This is the round punch for 50.8 mm holes in a thick-turret tool, size C. The worst job is 4 mm mild steel: π × 50.8 × 4 × 350 N/mm² = 223 kN.

Heights are from the lower face of the tool's guide. The guide's bore is 50.83 up to 125, then 41 up to 140, and the step between them must keep the guide from dropping off. At rest the punch stays 1 behind the guide's face.

A striking head, 80 across and 15 thick, stands on top from 194 to 209. It has an M24 × 1.5 thread right through, is locked on the punch by an M6 set screw from the side, and takes the ram's blow. Between guide and head a stack of disc springs, 40.5 inside, is squeezed by up to another 8 at each stroke, or 10 once the punch has been sharpened by 2 and shimmed. It pulls the punch out of the sheet with up to 27.5 kN.

Customers sharpen the tip again and again, and the hole must keep its size. What they grind off, up to 2 in all, is made up by shims under the head, across the stem's end and the springs. Each machine is delivered with one, 120 a year.

The punch is straight, 50.8 across from its tip to the shoulder at 125. Sharpening therefore shortens it but never changes the hole. The same cylinder slides in the guide with 0.03 of play, and its shoulder meets the guide's step and holds the guide up. The radius at the foot of the stem is 0.4: one of 0.6 would be wider than the 0.5 gap between stem and guide, and the guide's edge would ride on it.

Above that a 40 stem passes through the springs and keeps them centred. At 223 kN it sees 223 000/1257 = 177 N/mm².

The head is screwed onto M24 × 1.5 and seats on the stem's end at 194. That ring, 40 outside and 25 inside, where the head's thread is chamfered, takes the blow at 223 000/766 = 291 N/mm², so the thread doesn't have to. The thread only pulls: 27 500/370 = 74 N/mm² in its 21.7 relief. That relief has a radius of 0.6 at each end, because hardened D2 can crack at a sharp corner in the quench or under the repeated pull. The lower radius ends 22.9 across, inside the head's 25 chamfer, so the head still seats flat.

D2 keeps its edge well when hardened. The punch is turned and threaded while soft, then hardened, and the body and cutting face are ground.

CAD program (build123d, mm):

```python
"""Punch C."""

from math import acos, sin, tan
from build123d import *

TIGHT = 0.02
ROOT_R = 0.6  # shoulders of hardened pieces
STEM_R = 0.4  # foot of the stem, within its gap of 0.5 to the guide
SHUT_HEIGHT = 205

class Tool:
    def __init__(self, *sizes):
        self.die, self.guide, self.point, self.body, self.stem, self.thread, self.head = sizes

TOOLS = {"A": Tool(25.4, 25.4, 12.7, 19.7, 16, 10, 31.5), "B": Tool(47.6, 47.8, 31.7, 31.7, 28, 16, 56),
         "C": Tool(88.9, 69.85, 50.8, 50.8, 40, 24, 80), "D": Tool(125.4, 109.5, 88.9, 88.9, 56, 24, 112)}
SLOT_POINT = (30, 5)
DIE_ENTRY, STRIPPER_LEAD = 3, 1  # a punch ends so deep in its die, and rests so far behind its guide's face
TOOL_LENGTH = SHUT_HEIGHT + DIE_ENTRY
HEAD_H = 15
PUNCH_SHOULDER = 125
TOOL_TOP = STRIPPER_LEAD + TOOL_LENGTH
HEAD_Z = TOOL_TOP - HEAD_H
THREAD_RELIEF = (2.3, 3)
ADD = Mode.ADD
CUT = Mode.SUBTRACT


def both(half):
    return (-half, half)


def oblong(us, vs, r=0):
    return [(us[0], vs[0], r), (us[1], vs[0], r), (us[1], vs[1], r), (us[0], vs[1], r)]


def outline(points):
    """The face inside the corners (u, v) or (u, v, radius)."""
    corners, runs = [Vector(p[0], p[1]) for p in points], []
    for k, corner in enumerate(corners):
        r = points[k][2] if len(points[k]) > 2 else 0
        if not r:
            runs.append([corner])
            continue
        back, on = (corners[k - 1] - corner).normalized(), (corners[(k + 1) % len(corners)] - corner).normalized()
        half = acos(back.dot(on)) / 2
        runs.append([corner + back * (r / tan(half)), corner + (back + on).normalized() * (r / sin(half) - r), corner + on * (r / tan(half))])
    edges = []
    for run, following in zip(runs, runs[1:] + runs[:1]):
        if len(run) == 3:
            edges.append(Edge.make_three_point_arc(*run))
        if (following[0] - run[-1]).length > 1e-6:
            edges.append(Edge.make_line(run[-1], following[0]))
    return Face(Wire(edges))


def extent(axis, span):
    low, high = sorted(span)
    return {"x": Plane.YZ.offset(low), "y": Plane.XZ.offset(-high), "z": Plane.XY.offset(low)}[axis], high - low


def prism(axis, span, shape, mode=ADD, spots=((0, 0),)):
    """Extrudes a face, or the outline through a list of corners, at each spot."""
    plane, amount = extent(axis, span)
    with BuildSketch(plane) as section:
        with Locations(*spots):
            add(outline(shape) if isinstance(shape, list) else shape)
    extrude(section.sketch, amount, dir=plane.z_dir, mode=mode)


def block(xs, ys, zs, mode=ADD, r=0):
    prism("z", zs, oblong(xs, ys, r), mode)


def boss(axis, span, d, spots=((0, 0),), mode=ADD):
    plane, amount = extent(axis, span)
    with BuildSketch(plane) as section:
        with Locations(*spots):
            Circle(d / 2)
    extrude(section.sketch, amount, dir=plane.z_dir, mode=mode)


def bore(axis, span, d, spots=((0, 0),)):
    boss(axis, span, d, spots, CUT)


def turned(profile, mode=ADD):
    """Revolves corners (radius, z) about z."""
    with BuildSketch(Plane.XZ) as section:
        add(outline(profile))
    revolve(section.sketch, Axis.Z, mode=mode)


def stepped(start, steps, hole=0, lead=0.5):
    """A shaft or sleeve along z from start, by steps (diameter, up to z, radius in the shoulder there if any), with a lead-in at each end."""
    profile, z, root = [], start, []
    for (d, to, *radius), (following, *_) in zip(steps, [*steps[1:], [0]]):
        profile += [(d / 2, z, *root), (d / 2, to, *radius * (following > d))]
        z, root = to, radius * (following < d)
    inside = [(hole / 2, z), (hole / 2, start)]
    if lead:
        (r0, z0), (r1, z1) = profile[0], profile[-1]
        profile = [(r0 - lead, z0), (r0, z0 + lead), *profile[1:-1], (r1, z1 - lead), (r1 - lead, z1)]
    if lead and hole:
        inside = [(hole / 2 + lead, z), (hole / 2, z - lead), (hole / 2, start + lead), (hole / 2 + lead, start)]
    turned(profile + inside)


KEY_Z = 75
POINT_ZS = (STRIPPER_LEAD, 22)
POINT_BLEND = 2


def point(size, slot, span, more=0, mode=ADD):
    """The punch's point, or an opening that is larger by more."""
    if slot:
        block(both((SLOT_POINT[0] + more) / 2), both((SLOT_POINT[1] + more) / 2), span, mode, (SLOT_POINT[1] + more) / 2)
    else:
        boss("z", span, TOOLS[size].point + more, mode=mode)


size = "C"
slot = False

tool = TOOLS[size]
with BuildPart() as body:
    stepped(POINT_ZS[1], [(tool.body, PUNCH_SHOULDER, STEM_R), (tool.stem, HEAD_Z, ROOT_R), (tool.thread - THREAD_RELIEF[0], HEAD_Z + THREAD_RELIEF[1], ROOT_R), (tool.thread, TOOL_TOP - 1)], lead=0.8)
    point(size, slot, (POINT_ZS[0], POINT_ZS[1] + 1))
    if tool.point < tool.body:
        stepped(POINT_ZS[0], [(tool.point, POINT_ZS[1], POINT_BLEND), (tool.body - 2, POINT_ZS[1] + 1)], lead=0)
    if slot:
        bore("y", (4, tool.body), 6 - TIGHT, [(0, KEY_Z)])

result = body.part
```
